- Supports a perforated air-inlet grille on which users rest their forearms, and keeps the grille from sliding back.
- Datum: front face of the rail behind it, level with the rail's top. X runs forward.
- The grille is 2 mm 304 sheet. Its underside is level with the datum and flat up to X 136, then curves down to a front wall whose inner face is at X 152. This wall stands on a ledge.
- The rail is 20 mm high and carries the grille's rear edge.
- To remove the grille, the user lifts it up and backward over the rail, at 25° to the vertical.
- Load: a 200 N elbow anywhere on the grille.
- Air flows down past the part. Below the grille about 54 mm is free at the rail, but only 29 at X 134.
- Autoclaved; wiped with bleach and ethanol.
- 14,000 a year, seven per grille.

A flat blade on edge gives depth against bending and blocks little air. It is cut by laser from the same 2 mm 304 as the grille, so the two weld well, and it needs no bend. The laser leaves its edges sharp. They could cut a gloved hand that wipes the grille, so they are broken by 0.3 mm all round before the blade is welded on.

Taken alone over the 152 mm between rail and front wall, a 16 mm deep blade with 200 N at mid-span sees 7,600 N·mm on a section modulus of 83.9 mm³ with its edges broken, or 91 MPa. That is well under the 205 MPa yield. Toward the front the moment falls, and the depth tapers to 6 mm over the last 30. There the grille's own sheet must share the load, which needs a test. The blade ends at X 134, just short of the grille's curve.

The rear end stands 1 mm before the rail and stops the grille sliding back. It is cut at 25 degrees, the angle of the lift, so it runs up parallel to its path and does not catch the rail.

The model, in OpenSCAD:

```openscad
// Grille rib. Bears a leaning elbow; its end stands before the rail and keeps the grille on its ledge
// The rail's front face, the brief's X 0, is at x = -606 here, and forward is -x; z = 0 is level with the rail's top

$fn = 96;

RAIL_X = -586;
NOSE_X = -760;
GRILLE_T = 2;
RAIL = [40, 20];
RIB_H = 16;
RIB_LEAD_IN = 25;
EDGE_BREAK = 0.3;  // before welding: the laser's sharp edges could cut a gloved hand

fore = NOSE_X + 20;
aft = RAIL_X - RAIL[0] / 2 - 1;

module outline() {
    polygon([
        [fore, 0],
        [fore, -6],
        [fore + 30, -RIB_H],
        [aft - RIB_H * tan(RIB_LEAD_IN), -RIB_H],
        [aft, 0]
    ]);
}

module rib() {
    rotate([90, 0, 0])
        hull() {
            linear_extrude(height = GRILLE_T - 2 * EDGE_BREAK, center = true)
                outline();
            linear_extrude(height = GRILLE_T, center = true)
                offset(delta = -EDGE_BREAK)
                    outline();
        }
}

rib();
```
